Two magnet rings at the tail of a servo motor need a carrier on the shaft. Measure from the shaft's shoulder, where the carrier's front end rests.

The shaft is 11.99 mm in diameter for 33 mm. The speed ring, 38.6 x 30 x 10 mm and magnetised radially, starts at 15 mm; its flux has to close through the carrier. The position ring, 44 x 24 x 4 mm, starts at 29 mm. Both are bonded on.

The carrier must be fixed at any angle and come off again without marking the shaft. The only access is a port in the motor's side: a 3 mm hexagon key enters square to the shaft, 5.5 mm from the shoulder and 9 mm off the axis.

It turns at 4000 rpm in both directions with hardly any torque, but has to run in balance. 5,000 a year.

A clamp collar meets the wish for any angle and a clean shaft, so the front 15 mm is a 34 mm collar, closed by an M4 x 12 cap screw where the key arrives. The rings sit on steps of 30 and 24 mm behind it. The hub is turned from free-cutting steel, which also carries the speed ring's flux, and the 12 mm bore is reamed.

A 2.5 mm slit opens the collar on one side. A cross cut, 1.5 mm wide and 11 mm from the front, frees most of the collar from the rest, so tightening the screw doesn't distort the ring seats. The screw has about 5.7 mm of thread beyond the slit.

Slit and screw seat take metal from one side. Two pockets, 8 mm across and 10 mm deep, take it from the other. They restore the balance and thin the collar where it has to flex.

The part in CadQuery (millimetres):

```python
"""Sensor hub."""

import math
import cadquery as cq

LEAD = 0.5  # lead-in chamfers
CLEAR = {2: 2.4, 2.5: 2.9, 3: 3.4, 4: 4.5, 5: 5.5}
PITCH = {2: 0.4, 2.5: 0.45, 3: 0.5, 4: 0.7, 5: 0.8, 6: 1, 10: 1, 16: 1.5, 25: 1.5}
HUB_TAP = (15.5, 13.5)
HUB_X, HUB_L, HUB_BORE = 251, 33, 12
PORT_X = 256.5
PORT_DROP = 9
HUB_STEPS = [(34, 15), (30, 29), (24, HUB_L)]  # diameter, up to z
HUB_SLIT, HUB_RELIEF_Y, HUB_RELIEF_Z, HUB_RELIEF_W, HUB_SCREW_SEAT = 2.5, 8, 11, 1.5, 5
HUB_POCKET_D, HUB_POCKET_L, HUB_POCKET_R, HUB_POCKET_TURNS = 8, 10, 11.5, (46, 98)  # balance the slit and the screw's seat, and let the collar close


def polar(r, angle):
    return r * math.cos(math.radians(angle)), r * math.sin(math.radians(angle))


def turned(*points):
    """Half section (radius, z), revolved about Z."""
    return cq.Workplane("XZ").polyline(points).close().revolve(360, (0, 0, 0), (0, 1, 0))


def tapped(d, drilled, thread):
    """A blind tapped hole that goes down from z = 0, with the tap drill's point."""
    core = (d - PITCH[d]) / 2
    return turned((0, 0), (d / 2, 0), (d / 2, -thread), (core, -thread), (core, -drilled), (0, -drilled - 0.6 * core))


def hub_contour():
    points, start = [], 0
    for d, end in HUB_STEPS:
        points += [(d / 2, start), (d / 2, end - LEAD), (d / 2 - LEAD, end)]
        start = end
    return points


HUB_SCREW = cq.Location((-HUB_SCREW_SEAT, -PORT_DROP, PORT_X - HUB_X), (0, 1, 0), -90)

bore, collar = HUB_BORE / 2, HUB_STEPS[0][0]

slit = cq.Workplane("XY", origin=(0, -collar, 0)).box(
    HUB_SLIT, collar, HUB_RELIEF_Z, centered=(True, False, False)
)
relief = cq.Workplane("XY", origin=(0, HUB_RELIEF_Y - collar, HUB_RELIEF_Z)).box(
    collar + 2, collar, HUB_RELIEF_W, centered=(True, False, False)
)
pockets = (
    cq.Workplane("XY")
    .pushPoints([polar(HUB_POCKET_R, turn) for turn in HUB_POCKET_TURNS])
    .circle(HUB_POCKET_D / 2)
    .extrude(HUB_POCKET_L)
)
screw = (
    tapped(4, *HUB_TAP)
    .union(cq.Workplane("XY").circle(4).extrude(collar))
    .union(cq.Workplane("XY").circle(CLEAR[4] / 2).extrude(-HUB_SCREW_SEAT))
)

hub = (
    turned((bore, LEAD), (bore + LEAD, 0), *hub_contour(), (bore, HUB_L))
    .cut(slit)
    .cut(relief)
    .cut(pockets)
    .cut(screw.val().moved(HUB_SCREW))
)

result = hub
```
